One plate a year closes the top of a humanoid robot's torso and holds the servo that pans its head. It fits between side walls 154 apart, each with a step 1 deep and 6 high at its top, and between front and back plates 104 apart. From the middle and the front plate's inner face, M3 screws come in through the sides at 13 and 78 back, through the front at ±47.5 and the back at ±30. A carrying handle's screws enter the sides at 98 back and pull up with 110 N each side. The pan axis is 49 back. The servo hangs below, tail forward, 40.2 wide. Its flange has M2.5 threads 17.3 either side at 8 and 30 ahead, and 11 either side at 45.3 ahead; its horn face is 7 above the flange. The case ends 48.1 ahead and 13 behind. Its lid, 28 wide, stands 3.5 above the flange from 41.6 ahead to the rear end; its front corners are rounded at radius 2.5, and behind the pan axis it is rounded at radius 14 about that axis. The horn is 28 across. A bracket turns on the horn and must clear screw heads 2.5 high. Leads to the head pass up behind the servo.

Two needs pull on the thickness. Ten M3 threads in the edges want 6 mm, but with the servo under a 6 mm plate its horn would stand only 1 mm above it, and the turning bracket would hit the flange screws' heads. So I mill a 3 mm deep seat into the underside. The horn then stands 4 mm up and clears the 2.5 mm heads by 1.5.

The seat is 41 wide for the 40.2 case and runs out at the front edge, so the cutter enters from outside. The opening for lid and horn is 28.6 wide. The plate is 6061-T6, 156 × 104, and reaches 1 mm into the steps of both walls. Five windows beside and behind the servo take out weight and let the leads through. Since hands and cables touch this plate, it is tumbled before black anodising.

The part in build123d (millimetres):

```python
"""Top deck."""

from collections import namedtuple
from functools import cache
from build123d import *

SIDES = (1, -1)  # the robot's left and right
X, Y, Z = Vector(1, 0, 0), Vector(0, 1, 0), Vector(0, 0, 1)
UP = (Align.CENTER, Align.CENTER, Align.MIN)
M3 = 3.0
CLEAR_M25 = 2.7
EDGE_DEPTH, DECK_TAP = 9, 10  # tapped holes in the edges of plates and of decks
Servo = namedtuple("Servo", "name tail face flange horn")
SERVO_HEAD = 13  # axis to the head end
LID_W = 28
LID_H, LID_SHORT = 3.5, 6.5  # the lids stand above the flanges and end short of the tail
FLANGE_X = 17.3
FLANGE_YS = (-8, -30)
TAIL_X, TAIL_IN = 11, 2.8  # the pair of holes at the tail
HORN_H = 3.5
LID_PLAY = 0.3
CUT_W = LID_W + 2 * LID_PLAY
MEDIUM = Servo("MX64", 61.1 - SERVO_HEAD, 20.5, 20.5 - LID_H, 20.5 + HORN_H)
SPINE_Y = 16
CAGE_W, CAGE_WALL = 160, 3  # four flat plates, screwed to the edges of the decks
CAGE_D = 110
CAGE_FRONT, CAGE_Z0, CAGE_Z1 = -36, 43, 289
CAGE_BACK = CAGE_FRONT + CAGE_D
WINDOW_R = 3.5
DECK_T, SEAT_DEPTH, SEAT_W, SEAT_END = 6, 3, 41, 17
GROOVE = 1
DECK_X, DECK_Y0, DECK_Y1 = CAGE_W / 2 - CAGE_WALL + GROOVE, CAGE_FRONT + CAGE_WALL, CAGE_BACK - CAGE_WALL
CORNER_X = 74
Deck = namedtuple("Deck", "z side front back")  # underside, and its screws: y in the side plates, x in front and back
PELVIS = Deck(CAGE_Z0, (-20, 60), (20,), (30, 60))
BOARD_RAIL = Deck(114, (-14, 52), (CORNER_X,), (CORNER_X,))
TOP_DECK = Deck(CAGE_Z1 - DECK_T, (-20, 45), (47.5,), (30,))
HANDLE_Y = 65
DOOR_ZS = (PELVIS.z + DECK_T / 2, 115)  # heights of the thumb screws of the battery door, low in the torso's back


def side_points():
    return [(s * FLANGE_X, y) for s in SIDES for y in FLANGE_YS]


def tail_points(servo):
    return [(s * TAIL_X, TAIL_IN - servo.tail) for s in SIDES]


def flange_points(servo):
    return side_points() + tail_points(servo)


def box(x0, x1, y0, y1, r=0, mode=Mode.ADD):
    """A rectangle between these bounds, in the open sketch."""
    with Locations(((x0 + x1) / 2, (y0 + y1) / 2)):
        if r:
            RectangleRounded(abs(x1 - x0), abs(y1 - y0), r, mode=mode)
        else:
            Rectangle(abs(x1 - x0), abs(y1 - y0), mode=mode)


def window(x0, x1, y0, y1, r=WINDOW_R):
    box(x0, x1, y0, y1, r, Mode.SUBTRACT)


def servo_seat(servo, open_end=False, screws=flange_points):
    """The opening for a servo's lid and horn, with the holes for its flange screws."""
    with BuildSketch() as seat:
        box(-CUT_W / 2, CUT_W / 2, LID_SHORT - LID_PLAY - servo.tail, 2 * SERVO_HEAD if open_end else 0)
        fillet(seat.vertices().group_by(Axis.Y)[0], 2.2)
        if not open_end:
            Circle(CUT_W / 2)
        with Locations(*screws(servo)):
            Circle(CLEAR_M25 / 2)
    return seat.sketch


def edge_holes(points, way, d, depth=EDGE_DEPTH):
    """Holes that start at the points and run along way, in the open part."""
    with Locations(*[Plane(p, z_dir=way).location for p in points]):
        Cylinder(d / 2, depth, align=UP, mode=Mode.SUBTRACT)


def deck_screws(deck):
    """Where a deck's screws pass the cage: the point on the outer wall, and the way out."""
    z = deck.z + DECK_T / 2
    return [*[(Vector(s * CAGE_W / 2, y, z), X * s) for s in SIDES for y in deck.side],
            *[(Vector(s * x, CAGE_FRONT, z), -Y) for s in SIDES for x in deck.front],
            *[(Vector(s * x, CAGE_BACK, z), Y) for s in SIDES for x in deck.back]]


def deck_taps(deck):
    """The mouths of the tapped holes in a deck's edges, and their ways."""
    taps = [(point - out * (CAGE_WALL - GROOVE * abs(out.X)) - Z * deck.z, -out) for point, out in deck_screws(deck)]
    taps += [(Vector(s * DECK_X, HANDLE_Y, DECK_T / 2), -X * s) for s in SIDES if deck is TOP_DECK]
    taps += [(Vector(0, DECK_Y1, DOOR_ZS[0] - deck.z), -Y)] * (deck is PELVIS)
    return [(mouth, way) for mouth, way in taps if deck is not BOARD_RAIL or mouth.X > 0]


def tap_edges(taps, d, depth=EDGE_DEPTH):
    for mouth, way in taps:
        edge_holes([mouth], way, d, depth)


def pan_seat():
    with BuildSketch() as seat:
        box(-SEAT_W / 2, SEAT_W / 2, DECK_Y0 - WINDOW_R, SPINE_Y + SEAT_END, WINDOW_R)
    return seat.sketch


@cache
def make_top_deck():
    """Drawn seat up; it is fitted seat down, with the pan servo under it.
    y points backward, and y = 0 lies 33 behind the front plate's inner face."""
    with BuildPart() as deck:
        with BuildSketch():
            box(-DECK_X, DECK_X, DECK_Y0, DECK_Y1, 2)
            window(-19, 19, 39, 65)
            for s in SIDES:
                window(s * 25, s * 70, -27, 15)
                window(s * 25, s * 66, 23, 60)
            with Locations((0, SPINE_Y)):
                add(servo_seat(MEDIUM), mode=Mode.SUBTRACT)
        extrude(amount=DECK_T)
        with BuildSketch(Plane.XY.offset(DECK_T)):
            add(pan_seat())
        extrude(amount=-SEAT_DEPTH, mode=Mode.SUBTRACT)
        tap_edges(deck_taps(TOP_DECK), M3, DECK_TAP)
    return deck.part


result = make_top_deck()
```
